The stator core of a 1.5 kW servo motor is a 49.35 mm stack of this sheet, around an eight-pole rotor 46.6 mm across that turns at up to 6000 rpm. Each of twelve teeth takes one coil of 130 turns, 0.68 mm over the enamel and wound as tightly as possible, inside 0.25 mm slot paper, and an end cap located by a 1.6 mm peg 41.6 mm from the axis behind the tooth. The core is shrunk, over a film of retaining compound, into an aluminium frame with a 91 mm bore and a keyway 4 mm wide that reaches 46.4 mm from the axis, behind a tooth; it passes on 14.7 Nm at peak, and about 2.8 million sheets are needed a year.

The field alternates at 400 Hz at top speed, so I take 0.35 mm sheet; eddy loss goes with thickness squared, about half that of 0.5 mm. A progressive die suits millions of sheets.

Tight winding needs open access to each tooth, which a closed ring doesn't give. The sheet is therefore a chain of twelve segments. Seams are sheared from the slot bottoms outward, and at each of eleven a 0.8 mm hole leaves a hinge 0.5 mm thick. The chain opens for winding and closes again. At the twelfth seam it parts, and a notch in the rim gives room to tack the ends.

Teeth are 7.5 mm wide, and slots run from 25 to 40 mm from the axis. That leaves about 64 mm² inside the paper for each coil side, 74% filled by 130 wires.

The bore is 47.4 mm, 0.4 mm clear of the rotor all round. Outside, 91.1 mm gives the shrink fit. A tab 3.95 mm wide, reaching 46.25 mm, guides the core in and backs up the fit against turning when the frame is warm. The frame then outgrows the core by about 0.08 mm over 80 K, most of the 0.1 mm fit, so the retaining compound has to hold the core in place and carry its heat.

CAD program (build123d, mm):

```python
"""Stator lamination."""

from functools import cache
from math import cos, radians, sin, tan
from build123d import *

PUNCH_R = 0.2
SIDES = (0, 90, 180, 270)
FRAME_BORE = 91
FRAME_KEYWAY = (4, 46.4)  # width and reach; the core's tab finds it 3 mm before the fit begins, and bears on the whole stack's length
FRAME_KEYWAY_ANGLE = 60  # behind a tooth, and in front of a screw boss
SHEET_T = 0.35
STATOR_D = FRAME_BORE + 0.1  # shrink fit
STATOR_TAB = (FRAME_KEYWAY[0] - 0.05, FRAME_KEYWAY[1] - 0.15)
STATOR_BORE = 47.4
TEETH = 12
TOOTH_W = 7.5
SLOT_IN = 25  # back of the tooth tip, from the axis
SLOT_OUT = 40  # slot bottom
SLOT_MOUTH = 3.6
SLOT_CORNER_R = 0.3
SLOT_SLOPE = tan(radians(180 / TEETH))
SEAM_W = 0.02  # sheared, without scrap
HINGE_T = 0.5
HINGE_HOLE = 0.8
END_NOTCH = 2.4  # in the rim, where the chain's ends are tacked together
PEG_R = 41.6  # each insulator's peg stands in a hole behind its tooth
PEG_HOLE = 1.7


def turned(point, angle):
    """A point turned about the axis."""
    x, y, a = *point, radians(angle)
    return x * cos(a) - y * sin(a), x * sin(a) + y * cos(a)


def around(point, angles=SIDES):
    return [turned(point, a) for a in angles]


def patch(x0, x1, y0, y1, r=0):
    with BuildSketch() as outline:
        with Locations(((x0 + x1) / 2, (y0 + y1) / 2)):
            RectangleRounded(abs(x1 - x0), abs(y1 - y0), r) if r else Rectangle(abs(x1 - x0), abs(y1 - y0))
    return outline.sketch


TOOTH_ANGLES = [360 / TEETH * k for k in range(TEETH)]
SEAM_ANGLES = [a + 180 / TEETH for a in TOOTH_ANGLES]  # the chain's two ends meet at the last
HINGE_R = STATOR_D / 2 - HINGE_T - HINGE_HOLE / 2


def slot_outline():
    """The slot between the first two teeth, running on into the bore."""
    half = 180 / TEETH
    mouth = SLOT_IN * SLOT_SLOPE - SLOT_MOUTH / 2 / cos(radians(half))
    near = [turned((STATOR_BORE / 2 - 1, -SLOT_MOUTH / 2), half), (SLOT_IN, mouth), (SLOT_IN, TOOTH_W / 2), (SLOT_OUT, TOOTH_W / 2)]
    return near + [(SLOT_OUT, SLOT_OUT * SLOT_SLOPE)] + [turned((x, -y), 2 * half) for x, y in near[::-1]]


@cache
def stator_section():
    with BuildSketch() as slot:
        Polygon(*slot_outline(), align=None)
        fillet(slot.vertices(), SLOT_CORNER_R)
    with BuildSketch() as sheet:
        Circle(STATOR_D / 2)
        add(patch(SLOT_OUT, STATOR_TAB[1], -STATOR_TAB[0] / 2, STATOR_TAB[0] / 2, PUNCH_R), rotation=FRAME_KEYWAY_ANGLE)
        Circle(STATOR_BORE / 2, mode=Mode.SUBTRACT)
        with PolarLocations(0, TEETH):
            add(slot.sketch, mode=Mode.SUBTRACT)
    return sheet.sketch


with BuildPart() as sheet:
    with BuildSketch():
        add(stator_section())
        with PolarLocations(PEG_R, TEETH):
            Circle(PEG_HOLE / 2, mode=Mode.SUBTRACT)
        with Locations(around((HINGE_R, 0), SEAM_ANGLES[:-1])):
            Circle(HINGE_HOLE / 2, mode=Mode.SUBTRACT)
        with Locations(turned((STATOR_D / 2, 0), SEAM_ANGLES[-1])):
            Circle(END_NOTCH / 2, mode=Mode.SUBTRACT)
        with Locations([Rot(0, 0, a) for a in SEAM_ANGLES]):
            add(patch(SLOT_OUT, HINGE_R, -SEAM_W / 2, SEAM_W / 2), mode=Mode.SUBTRACT)
    extrude(amount=SHEET_T, dir=(0, 0, 1))

result = sheet.part
```
